In a coil winder a hook rises through a ring core, catches a wire laid across its path and pulls it down through the bore.

Sizes are from the hook's tip, downward.

- The bore is at least 8 mm and fills with turns. The wire is enamelled copper, 0.35 to 1.2 mm.
- The wire arrives at a slant from one side and is pressed up to 2.5 mm past the hook's axis.
- The holder is 12 mm thick and must stay below the core. The tip can rise 90 mm above the core's lower face.
- The holder has a 4 mm bore for the hook, 18 mm deep, and an M3 set screw 12 mm below its mouth, at 90° to the wire's side, on the right as seen from there.
- The pull is 66 N steady and 190 N at peak, at up to 2 m/s.
- The enamel must survive.
- 120 a year.

To pass a small bore again and again, the hook is a 4 mm rod, pointed over its last 4 mm. It is 115 mm long: 16 mm in the holder and 99 mm free, so the holder stays 9 mm under the core.

A slanting wire needs a long mouth. The gullet is open for about 21 mm, and its upper end rises behind a beak that keeps the wire in. There the wire runs over a rounded saddle of 1.8 mm radius, in a groove 1.5 mm wide, polished for the enamel.

The gullet leaves only 3.2 mm² of steel, with its centre 1.3 mm from the pull. That gives about 160 MPa at 66 N and 450 MPa at 190 N, too much for mild steel. So it is milled from ground O1 rod, hardened and drawn to spring temper.

The gullet's floor lies 0.75 mm past the axis and the wire is pressed to 2.5 mm, so it bends over the floor's edges and slides along them. Sharp edges would scrape the enamel, so the edges of gullet, beak and groove are rounded to 0.3 mm and polished like the saddle. The rounds raise the peak stress from 430 to 450 MPa, which the spring temper bears. Where the groove runs out on the point, a short blunt edge is left, and the polishing takes it off.

A small flat under the set screw fixes which way the gullet faces.

CAD program (build123d, mm):

```python
"""Hook. Like a crochet hook: the wire falls into the long gullet at any slant, slides up behind the beak and runs round a polished saddle."""

import math
from build123d import *

CUT = Mode.SUBTRACT
WAYS = {"+X": (1, 0, 0), "-X": (-1, 0, 0), "+Y": (0, 1, 0), "-Y": (0, -1, 0), "+Z": (0, 0, 1), "-Z": (0, 0, -1)}


def level(z):
    """The plane at height z; it extrudes upward."""
    return Plane.XY.offset(z)


def side(x):
    """The plane of y and z at x; it extrudes to the right."""
    return Plane.YZ.offset(x)


def both(half, middle=0):
    return (middle - half, middle + half)


def rect(a, b, r=0):
    return [(a[0], b[0], r), (a[1], b[0], r), (a[1], b[1], r), (a[0], b[1], r)]


def outline(plane, corners):
    """A sketch through corners (a, b), or (a, b, radius) where they are rounded."""
    points, spans = [Vector(c[:2]) for c in corners], []
    for k, (p, corner) in enumerate(zip(points, corners)):
        r = corner[2] if len(corner) > 2 else 0
        a, b = (points[k - 1] - p).normalized(), (points[(k + 1) % len(points)] - p).normalized()
        half = math.radians(a.get_angle(b)) / 2
        spans.append((p + a * r / math.tan(half), p + (a + b).normalized() * (r / math.sin(half) - r), p + b * r / math.tan(half)) if r else (p, p, p))
    with BuildSketch() as sketch:
        with BuildLine():
            for before, span in zip([spans[-1], *spans], spans):
                if (span[0] - before[2]).length > 1e-6:
                    Line(before[2], span[0])
                if (span[2] - span[0]).length > 1e-6:
                    ThreePointArc(*span)
        make_face()
    return plane * sketch.sketch


def block(x, y, z, mode=Mode.ADD):
    with Locations((x[0], y[0], z[0])):
        Box(x[1] - x[0], y[1] - y[0], z[1] - z[0], align=Align.MIN, mode=mode)


HOOK_D = 4
HOOK_L = 115
THROAT_W, SADDLE_R, SADDLE_Z, HOOK_FLAT = 1.5, 1.8, -6.5, 0.4


def turned(outside, inside=None):
    """A body of revolution about z; both profiles run upward."""
    inside = inside or [(0, outside[0][1]), (0, outside[-1][1])]
    revolve(outline(Plane.YZ, [*outside, *inside[::-1]]), Axis.Z)  # its seam lies at the back, clear of the gullet's rounds


HOOK_FLAT_Z = both(3, 4 - HOOK_L)
HOOK_ROD = [(HOOK_D / 2, -HOOK_L), (HOOK_D / 2, 0)]
HOOK_POINT = [(0.25, 1), (2.35, -5), (2.35, 1)]  # turned off the rod; leaves a cone from radius 2 at z = -4 to 0.6 at the tip
EDGE_R = 0.3  # on the edges that the wire slides over; polished like the saddle
GULLET = [(THROAT_W / 2, -9.4), (THROAT_W / 2, -22, 10), (-2.3, -32, 0.85), (-HOOK_D, -32, 0.85), (-HOOK_D, -8.5, 0.85), (-1.4, -10.6, 0.5), (-THROAT_W / 2, -10.1, 0.5), (-THROAT_W / 2, -9.4)]

grooves = [rect(x, both(THROAT_W / 2), THROAT_W / 2) for x in ((SADDLE_R, HOOK_D + 1), (-HOOK_D - 1, -SADDLE_R))]
with BuildPart() as p:
    turned(HOOK_ROD)
    extrude(outline(side(-HOOK_D), GULLET), 2 * HOOK_D, mode=CUT)
    revolve(outline(level(SADDLE_Z), grooves[0]), Axis((0, 0, SADDLE_Z), WAYS["+Y"]), 180, mode=CUT)
    for groove in grooves:
        extrude(outline(level(SADDLE_Z), groove), -SADDLE_Z, mode=CUT)
    # from the groove's two edges the rounds run on, one along throat and gullet, the other round the beak
    fillet(p.edges().filter_by(Axis.Z).sort_by(Axis.X)[-2:], EDGE_R)
    revolve(outline(Plane.YZ, HOOK_POINT), Axis.Z, mode=CUT)
    block((HOOK_D / 2 - HOOK_FLAT, HOOK_D), both(HOOK_D), HOOK_FLAT_Z, CUT)  # seat of the set screw, which keeps the gullet turned toward the wire's side

result = p.part
```
